The last gear of a toy car's reducer drives the centre shaft and also supports that shaft in the left wall of the gearbox. Distances are from the car's middle toward the left.
- Shaft: steel hexagon bar, 3 mm across flats, turning at 48 rpm; up to 95 mN m at stall.
- Driving pinion: 12 teeth, module 0.5, shifted by +0.3, on a pin 13.5 mm away, with teeth from 6.2 to 10.9 mm. Reduction 3.5 to 1.
- A brass sleeve on the shaft ends at 7.6 mm, where this gear begins.
- Another gear turns freely on that sleeve and ends at 7.5 mm. A bush fills the room between it and the right wall; the gaps from this gear to that wall add up to 0.3 mm.
- Case wall: a boss with its inner face at 11 mm and a bore that narrows from 5.84 mm there to 5.76 mm at its outer end.
- A hinge part's flange begins at 15.4 mm.
- A child pushes the gear onto the bar by hand. 100,000 are needed each year.

Torque has to pass from small teeth to a hexagon bar, and the same piece must run in the case. Moulding gear, hub and journal together in acetal does it without a separate bearing.

There are 42 teeth for the 3.5 reduction. At stall the tooth force is 95 / 10.5 = 9 N, spread over a 3 mm face that lies wholly within the pinion's length. A 7.6 mm hub stops 0.12 mm short of the case boss and sets the play to the left. With the 0.3 mm to the right, the end play is 0.42 mm. Beyond it a 5.6 mm journal runs on to 14.7 mm, which fills most of the wall and stays clear of the hinge.

The bore is hexagonal, 3.08 mm across flats, so the bar's corners drive it. Only three short crush ribs near mid-length grip, which keeps the push within a child's strength. The bore is drafted from both ends toward the middle.

The part in CadQuery (millimetres):

```python
"""Final gear. Its journal runs in the left half of the case. Z = 0 is the gear's inner face, 7.6 from the car's middle, and Z points left."""

from math import acos, cos, degrees, radians, sin, tan
import cadquery as cq

BORE_DRAFT = 0.5
LEAD_IN = 0.3
HEX_BORE = 3.08
CRUSH_BORE, CRUSH_RIB_D, CRUSH_RIB_L, CRUSH_NOSE = 2.86, 0.5, 1.8, 0.6
MODULE, PRESSURE_ANGLE, SHIFT, BACKLASH, WHEEL_ADDENDUM = 0.5, 20, 0.3, 0.1, 1
LARGE_TEETH = 42
GEAR_PLAY = 0.12
FINAL_W = 3
FINAL_HUB_D = 7.6
JOURNAL_D = 5.6
FINAL_Z = (7.6, 14.7)
LEFT_BOSS_IN = 11


def polar(r, angle):
    return r * cos(radians(angle)), r * sin(radians(angle))


def lead_in(d, z, way):
    """The chamfer at the mouth z of a bore that runs the given way."""
    return cq.Solid.makeCone(d / 2 + LEAD_IN, d / 2 - LEAD_IN, 2 * LEAD_IN, cq.Vector(0, 0, z), cq.Vector(0, 0, way))


def crush_ribs(bore, count, start, end):
    """Ribs round Z that stand in to the bore from start to end, where a nose leads in."""
    r, nose = CRUSH_RIB_D / 2, CRUSH_NOSE if end > start else -CRUSH_NOSE
    rib = (
        cq.Workplane("XZ")
        .polyline([(0, start), (r, start), (r, end), (r / 3, end + nose), (0, end + nose)])
        .close()
        .revolve(360, (0, 0, 0), (0, 1, 0))
        .translate((bore / 2 + r, 0, 0))
    )
    return [rib.rotate((0, 0, 0), (0, 0, 1), 90 + 360 * k / count) for k in range(count)]


def hex_socket(mouth, end, draft=0, rib_l=CRUSH_RIB_L):
    """Push seat for the hexagon bar, with its lead-in and the crush ribs at its end."""
    inward = 1 if end > mouth else -1
    mouth_bore = HEX_BORE + 2 * abs(mouth - end) * tan(radians(draft))
    socket = (
        cq.Workplane("XY", origin=(0, 0, end))
        .polygon(6, HEX_BORE / cos(radians(30)))
        .workplane(offset=mouth - end)
        .polygon(6, mouth_bore / cos(radians(30)))
        .loft(ruled=True)
    )
    for rib in crush_ribs(CRUSH_BORE, 3, end, end - inward * rib_l):
        socket = socket.cut(rib)
    return socket.union(cq.Workplane(obj=lead_in(HEX_BORE + LEAD_IN, mouth, inward)))


def gear_outline(teeth, shift):
    """Involute teeth, one of them on the X axis."""
    pitch_r, alpha = MODULE * teeth / 2, radians(PRESSURE_ANGLE)
    base, tip, root = pitch_r * cos(alpha), pitch_r + MODULE * (shift + WHEEL_ADDENDUM), pitch_r - MODULE * (1.25 - shift)
    thick = MODULE * (radians(90) + 2 * shift * tan(alpha)) - BACKLASH / 2

    def half(r):
        a = acos(min(base / r, 1))
        return degrees(thick / 2 / pitch_r + tan(alpha) - alpha - tan(a) + a)

    radii = (base, (base + tip) / 2, tip)
    outline = cq.Workplane("XY")
    for k in range(teeth):
        at = k * 360 / teeth
        rise, fall = [polar(r, at - half(r)) for r in radii], [polar(r, at + half(r)) for r in radii[::-1]]
        foot = polar(root, at - half(base))
        outline = outline.lineTo(*foot) if k else outline.moveTo(*foot)
        outline = (
            outline.lineTo(*rise[0])
            .threePointArc(rise[1], rise[2])
            .lineTo(*fall[0])
            .threePointArc(fall[1], fall[2])
            .lineTo(*polar(root, at + half(base)))
        )
    return outline.close()


length = FINAL_Z[1] - FINAL_Z[0]
result = (
    gear_outline(LARGE_TEETH, -SHIFT)
    .extrude(FINAL_W)
    .union(cq.Workplane("XY").circle(FINAL_HUB_D / 2).extrude(LEFT_BOSS_IN - GEAR_PLAY - FINAL_Z[0]))
    .union(cq.Workplane("XY").circle(JOURNAL_D / 2).extrude(length))
)
for mouth in (0, length):
    result = result.cut(hex_socket(mouth, length / 2, BORE_DRAFT, CRUSH_RIB_L / 2))
```
